The eyepiece tube of a microscope folds on two parallel hinges, 32 mm apart, which must turn by equal angles. Light passes along each hinge's axis in a beam 14 mm wide. I need the part that is hinge pin and gear in one, eight per microscope, so 3,600 a year.

Datum is the end face of the hinge's knuckle. In it is a 19 mm bore; a prism begins 4.5 mm down. Outside, a link plate with a 22 mm bore turns on your part, from 0.5 to 3.5 mm. Beyond it a wave washer, 22 x 28, must be held at 0.6 mm, where it presses with 150 N. Glass starts again at 7.5 mm.

The part must not turn in the knuckle. Count on 1.5 N m between the hinges. Stray reflections spoil the image.

Equal angles over a 32 mm centre distance call for two like gears with a pitch diameter of 32 mm: module 1, 32 teeth. The teeth of each gear are thinned by only 0.06 mm, as play here would tilt the image. That gives the pair 0.12 mm of backlash, which lets one hinge stray from the other by 0.4 degrees.

Everything else stacks along the axis. A spigot of 19.03 mm presses 4.3 mm into the knuckle and stops just short of the prism. A 21.96 mm journal carries the link plate. The gear starts at 4.1 mm, which sets the washer to its 0.6 mm, and ends at 7.1 mm, clear of the glass. Its tooth roots lie on 29.5 mm, so the 28 mm washer bears on solid metal.

A 15 mm hole passes the light and leaves 2 mm of wall in the spigot. If one mesh takes all 1.5 N m, its teeth see 94 N, or about 87 MPa over 3 mm of width. Brass bears that and cuts cleanly. The blank is turned, the teeth hobbed, and the whole blackened.

The part in FreeCAD (millimetres):

```python
"""Hinge gear. z runs along the hinge's axis, out of the knuckle, whose end face (the datum) lies at z = 29.5."""

import math
import FreeCAD as App
import Part
from FreeCAD import Vector

PRISM = 16
EYE_PIVOT = (17, 72)
HINGE_MODULE = 1
HINGE_TEETH = 32
HINGE_BACKLASH = 0.06
KNUCKLE_HALF = 29.5
HINGE_SEAT_D = 19
HINGE_D = 22
LIGHT_BORE = 15
HINGE_SEAT = EYE_PIVOT[0] + PRISM / 2 + 0.1
HINGE_GEAR = (33.6, 36.6)


def spin(points):
    """Revolve a closed outline of (radius, z) points about the z axis."""
    outline = [Vector(r, 0, z) for r, z in points]
    face = Part.Face(Part.makePolygon(outline + outline[:1]))
    return face.revolve(Vector(0, 0, 0), Vector(0, 0, 1), 360)


def teeth(module, count, backlash):
    """The outline of an involute gear of 20 degrees."""
    pitch, involute = module * count / 2, lambda a: math.tan(a) - a
    base = pitch * math.cos(math.radians(20))
    half = lambda r: (math.pi * module / 2 - backlash) / (2 * pitch) + involute(math.radians(20)) - involute(math.acos(min(base / r, 1)))
    radii = (pitch - 1.25 * module, pitch - 0.5 * module, pitch + 0.25 * module, pitch + module)
    flank = [(r, -half(r)) for r in radii] + [(r, half(r)) for r in radii[::-1]]
    turns = [2 * math.pi * k / count for k in range(count)]
    return [(r * math.cos(a + t), r * math.sin(a + t)) for t in turns for r, a in flank]


def hinge_shaft():
    """The turned shaft, its outside corners chamfered by edge. Its top end lies within the gear."""
    edge = 0.3
    start, end = HINGE_SEAT + 0.1, HINGE_GEAR[0] + 1
    seat_r, shaft_r = (HINGE_SEAT_D + 0.03) / 2, (HINGE_D - 0.04) / 2
    return spin([
        (0, start),
        (seat_r - edge, start),
        (seat_r, start + edge),
        (seat_r, KNUCKLE_HALF),
        (shaft_r - edge, KNUCKLE_HALF),
        (shaft_r, KNUCKLE_HALF + edge),
        (shaft_r, end),
        (0, end),
    ])


outline = [Vector(x, y, HINGE_GEAR[0]) for x, y in teeth(HINGE_MODULE, HINGE_TEETH, HINGE_BACKLASH)]
rim = Part.Face(Part.makePolygon(outline + outline[:1])).extrude(Vector(0, 0, HINGE_GEAR[1] - HINGE_GEAR[0]))

# The bore runs past both ends.
bore = Part.makeCylinder(LIGHT_BORE / 2, HINGE_GEAR[1] + 1)

gear = hinge_shaft().fuse(rim).cut(bore).removeSplitter()

result = gear
Part.show(result)
```
